Inductive sensors on a robot track's carriage need steel targets on the inner face of the side beam, two for overtravel and one for home, which makes 180 a year. Taking the beam's face as datum, the 12 mm sensors' faces pass 12 mm away and switch at up to 4 mm; limit and home sensors run in two rows, 20 mm apart in height, and neither may see the other's target. An overtravel sensor must stay switched from its first signal through 80 mm to the buffers and 55 mm of their squeeze; the beam's wall is 8 mm thick, and some grinding dust gets in.

Overtravel asks for 80 + 55 = 135 mm of target. A 150 mm length leaves 15 mm beyond the sensor's axis at full squeeze, more than the sensor's 6 mm radius.

The target is 10 mm thick, which puts its face 2 mm from the sensor, half the switching distance. Its 16 mm height covers the 12 mm sensor with 2 mm to spare above and below. A sensor in the other row passes with its rim 6 mm clear of the flag's edge.

That is a plain piece of S235 flat bar, sawn, deburred and zinc-plated. Two M5 screws, 100 mm apart, go into threads in the beam's wall. Their heads are countersunk, because a normal M5 head would stand in the 2 mm gap. The home position uses the same piece.

The model, in build123d:

```python
"""Flag."""

from build123d import *

ON = (Align.CENTER, Align.CENTER, Align.MIN)
SIDES = (-1, 1)
CLEAR = {4: 4.5, 5: 5.5, 6: 6.6, 8: 9, 10: 11, 12: 13.5, 16: 17.5}
COUNTERSINK = {4: 9.2, 5: 11.4, 8: 18.2, 10: 22.7}
FLAG_L, FLAG_H, FLAG_T, FLAG_PITCH = 150, 16, 10, 100  # a limit sensor stays on its flag through the buffers' whole stroke
FLAG_HOLES = [(s * FLAG_PITCH / 2, 0, FLAG_T) for s in SIDES]

with BuildPart() as flag:
    Box(FLAG_L, FLAG_H, FLAG_T, align=ON)
    with Locations(*FLAG_HOLES):
        CounterSinkHole(CLEAR[5] / 2, COUNTERSINK[5] / 2, FLAG_T, 90)

result = flag.part
```
